- Holds the outer ring of a crossed roller bearing down in its seat, in the turntable of an alignment stage. That ring is split into two halves, which have to be pressed together.
- Datum: the bearing's axis, with z = 0 on its top face.
- The outer ring measures 84.7 mm inside and 100 outside. The inner ring, 84.2 mm outside, turns ±2.6° and must stay free.
- The aluminium plate round the bearing lies at z -0.3 out to a diameter of 125 mm, and at z 0 beyond.
- A turning plate passes overhead at z 5.
- The working load, up to 141 N, pushes the bearing down into its seat and not against this part.
- Clean, dry, 18 to 26 °C.
- One per machine, 40 a year.

Only 5 mm of height is free between the bearing and the turning plate, yet the part must press evenly on a split ring. I make it a flat ring 4 mm thick, with 1 mm of air above. At that thickness stainless steel is nearly three times as stiff as aluminium, so it bends less between its screws.

It is 92 mm inside and 124 outside. It overlaps the outer ring by 4 mm and stays 3.9 mm clear of the inner one. Outside the bearing there is a gap of 0.3 mm under it, so the screws' force goes into the bearing and not into the plate. That holds only if they are tightened lightly, to 0.3 N m, with thread lock. They pull 6 mm outside the bearing's edge and so tilt the ring: at 0.3 N m all eight press with about 4 kN, the rim sinks by 0.15 mm and the steel bears 105 MPa, where 304 yields at about 205. At 1 N m, usual for M3, the rim would land on the plate and the ring would begin to yield.

Eight M3 screws sit on a radius of 56 mm, midway between the bearing's edge and the ring's own. Ordinary heads would hit the turning plate, so they are countersunk.

The ring is cut by laser, then drilled and countersunk in a jig, tumbled and passivated.

The model, in build123d:

```python
"""Bearing clamp ring. The origin lies on the bearing's axis at its underside: the brief's z = 0 is z = 13 here."""

import math
from collections import Counter
from copy import copy
from itertools import count
from build123d import *

RIGHT = (1, 0, 0)
BACK = (0, 1, 0)
UP = (0, 0, 1)
DOWN = (0, 0, -1)
CUT = Mode.SUBTRACT


def seat(point, up=UP, across=None):
    """A place whose z points along up."""
    return Location(Plane(point, x_dir=across or (BACK if abs(up[0]) > 0.9 else RIGHT), z_dir=up))


def ring(radius, count, z, start=0):
    angles = [math.radians(start + 360 * k / count) for k in range(count)]
    return [(radius * math.cos(a), radius * math.sin(a), z) for a in angles]


class Span:
    """The room that a piece or feature takes: from and to along x, y and z."""

    def __init__(self, x, y, z):
        self.x, self.y, self.z = (tuple(sorted(v)) for v in (x, y, z))
        (self.x0, self.x1), (self.y0, self.y1), (self.z0, self.z1) = self.x, self.y, self.z
        self.xm, self.ym, self.zm = (sum(v) / 2 for v in (x, y, z))
        self.size = (self.x1 - self.x0, self.y1 - self.y0, self.z1 - self.z0)
        self.place = Pos(self.xm, self.ym, self.z0)
        self.datum = Plane.XY.shift_origin((-self.xm, -self.ym, 0)).offset(-self.z0)


class Screws:
    """A pattern of like screws: points on the face that they enter, the way their heads look, how deep the heads are sunk, and the frames in which it repeats."""

    used = Counter()  # patterns of one name are numbered on

    def __init__(self, name, size, points, up=UP, sink=0, frames=(Pos(),)):
        self.name, self.size, self.sink, self.up, self.frames = name, size, sink, up, frames
        self.kind, thread = size.split(" M")
        self.d, self.length = map(float, thread.split("x"))
        self.seats = [seat(p, up) * Pos(0, 0, -sink) for p in points]
        self.first = self.used[name] + 1
        self.used[name] += len(points) * len(frames)

    def within(self, *frames):
        """The same pattern in other frames; with none, once, just as its points are given."""
        other = copy(self)
        other.frames = frames or (Pos(),)
        return other

    def places(self):
        return [frame * place for frame in self.frames for place in self.seats]

    def names(self, *frames):
        count = len(self.seats)
        return [f"{self.name}-{self.first + k * count + n}" for k in frames or range(len(self.frames)) for n in range(count)]


CLEARANCE = {2.5: 2.9, 3: 3.4, 4: 4.5, 5: 5.5, 6: 6.6, 8: 9}
COUNTERBORE = {2.5: 5, 3: 6.5, 4: 8, 5: 10, 6: 11, 8: 15}
SUNK_HEAD = 2.24  # times the thread
RAIL_12 = dict(width=12, high=8, waist=10, pitch=25, hole=3.5, head=6, sink=4.5, top=13, gap=3, block=(34.7, 27), steel=21.7, holes=(15, 20), thread=3, deep=3.5)
DECK = 885
STAGE_BASE = Span((-168, 168), (-145, 125), (DECK, DECK + 10))
X_PLATE = Span((-164, 132), (-142, 155), (STAGE_BASE.z1 + RAIL_12["top"], STAGE_BASE.z1 + RAIL_12["top"] + 12))
Y_PLATE = Span((-163, 112), (-155, 115), (X_PLATE.z1 + RAIL_12["top"], X_PLATE.z1 + RAIL_12["top"] + 16))
ROLLER_B = 13
ROLLER_SEAT = Pos(0, 0, Y_PLATE.z1 - ROLLER_B)
OUTER_SHOULDER = 92
CLAMP_RING_T = 4
CLAMP_RING_D = 124
CLAMP_RING_SCREWS = Screws("Clamp ring screw", "ISO10642 M3x10", ring(56, 8, ROLLER_B + CLAMP_RING_T), frames=[ROLLER_SEAT])


def rod(d, length, starts=((0, 0, 0),), along=UP, mode=Mode.ADD):
    with Locations(*[seat(start, along) for start in starts]):
        Cylinder(d / 2, length, align=(Align.CENTER, Align.CENTER, Align.MIN), mode=mode)


def bore(d, depth, starts=((0, 0, 0),), along=DOWN):
    rod(d, depth, starts, along, CUT)


def turned(profile, mode=Mode.ADD):
    """A profile of (radius, z) or (radius, z, corner radius), revolved about z."""
    with BuildPart() as solid:
        with BuildSketch(Plane.XZ) as section:
            with BuildLine():
                Polyline(*[c[:2] for c in profile], close=True)
            make_face()
            for r, z, radius in (c for c in profile if len(c) > 2):
                fillet(section.vertices().sort_by_distance((r, z, 0))[0], radius)
        revolve(axis=Axis.Z)
    add(solid.part, mode=mode)


def drill(*patterns):
    """Clearance holes, with their counterbores or countersinks."""
    for s in patterns:
        r, head = CLEARANCE[s.d] / 2, SUNK_HEAD * s.d / 2
        mouth = [(r, r - head), (head, 0)] if s.kind == "ISO10642" else [(r, 0)]
        if s.sink:
            mouth += [(COUNTERBORE[s.d] / 2, 0), (COUNTERBORE[s.d] / 2, s.sink)]
        with Locations(*s.places()):
            turned([(0, -s.length), (r, -s.length), *mouth, (0, s.sink)], CUT)


with BuildPart() as clamp:
    rod(CLAMP_RING_D, CLAMP_RING_T, [(0, 0, ROLLER_B)])
    bore(OUTER_SHOULDER, 20, along=UP)
    drill(CLAMP_RING_SCREWS.within())

result = clamp.part
```
